In transit a robot's ceramic wafer blade lies folded on top of the machine, between two bracket legs. Design the roof that shields it.

Zero is midway between the rear screws, on the legs' top faces; y points forward. The legs have M5 threads at x ±77, y 0 and 166, and their tops end at y 192. Below the roof the hand rises to z -28. The blade lies at z -42 to -45, is 190 wide and reaches y 391. Beside the legs, their gussets reach x ±106 at z -57.

A separate nose, 221 wide inside, slides over the front end to suit the blade's length. It is screwed down from above with M5 at x ±60, y 377, where nobody can reach underneath.

Someone will lean on the front edge: allow 100 N. The guard is used again and again, in vans and goods-in halls. 400 a year.

The front end hangs 208 mm beyond the legs. Flat 2 mm sheet, 220 wide, would see 100 x 208 / 147 = 142 MPa there and sag by about 10 mm. With both sides bent down it becomes a channel, and the stress falls to some 5 MPa. The same skirts shield the blade from the side.

They reach down to z -57, 12 mm below the blade. At 216 mm inside they clear the gussets by 2 and the blade by 13 at each side; at 220 outside the nose slides over them. The channel runs from y -36 to 400, past the blade's tips.

I laser-cut and bend it from DC01 and plate it with zinc, which stands knocks better than paint. Four 5.5 mm holes match the legs. The nose's two holes are 6.4, for self-clinching M5 nuts, as the underside is out of reach. The skirts' lower corners are rounded to 10 mm for people's hands.

The model, in CadQuery:

```python
"""Hand guard. z = 0 lies on the legs. Here y points to the rear, and y = 0 lies 100 behind the rear screws."""

import cadquery as cq

SIDES = (-1, 1)
CLEAR = {2: 2.4, 2.5: 2.9, 3: 3.4, 4: 4.5, 5: 5.5, 6: 6.6, 8: 9, 10: 11}


def both(points):
    """Points and their mirror images across x = 0."""
    return [(side * x, *rest) for side in SIDES for x, *rest in points]


def grid(us, vs):
    return [(u, v) for u in us for v in vs]


def about(middle, size):
    return (middle - size / 2, middle + size / 2)


LEG_Y = (-298, -68)
LEG_Z = (695, 903)
LEG_MID = sum(LEG_Y) / 2
LEG_SCREW_Y = about(LEG_MID, 166)
GUARD_SCREWS = both(grid([77], LEG_SCREW_Y))
GUARD_T, GUARD_X, GUARD_Y, GUARD_Z = 2, 110, (-500, -64), 846
NOSE_SCREWS = both([(60, -477)])

CLINCH = {4: (5.4, 7.9), 5: (6.4, 8.7)}  # shank, body

drop = GUARD_Z - LEG_Z[1]
length = GUARD_Y[1] - GUARD_Y[0]
inner_x = GUARD_X - GUARD_T

# The sheet is bent at an inside radius of one thickness.
inside = (
    cq.Workplane("XY", origin=(0, GUARD_Y[0], drop))
    .box(2 * inner_x, length, -drop, centered=(True, False, False))
    .edges("|Y and >Z")
    .fillet(GUARD_T)
)

result = (
    cq.Workplane("XY", origin=(0, GUARD_Y[0], drop))
    .box(2 * GUARD_X, length, GUARD_T - drop, centered=(True, False, False))
    .edges("|Y and >Z")
    .fillet(2 * GUARD_T)
    .cut(inside)
    .edges("|X and <Z")
    .fillet(10)
    .copyWorkplane(cq.Workplane("XY", origin=(0, 0, GUARD_T)))
    .pushPoints(GUARD_SCREWS)
    .hole(CLEAR[5], GUARD_T)
    .pushPoints(NOSE_SCREWS)
    .hole(CLINCH[5][0], GUARD_T)
)
```
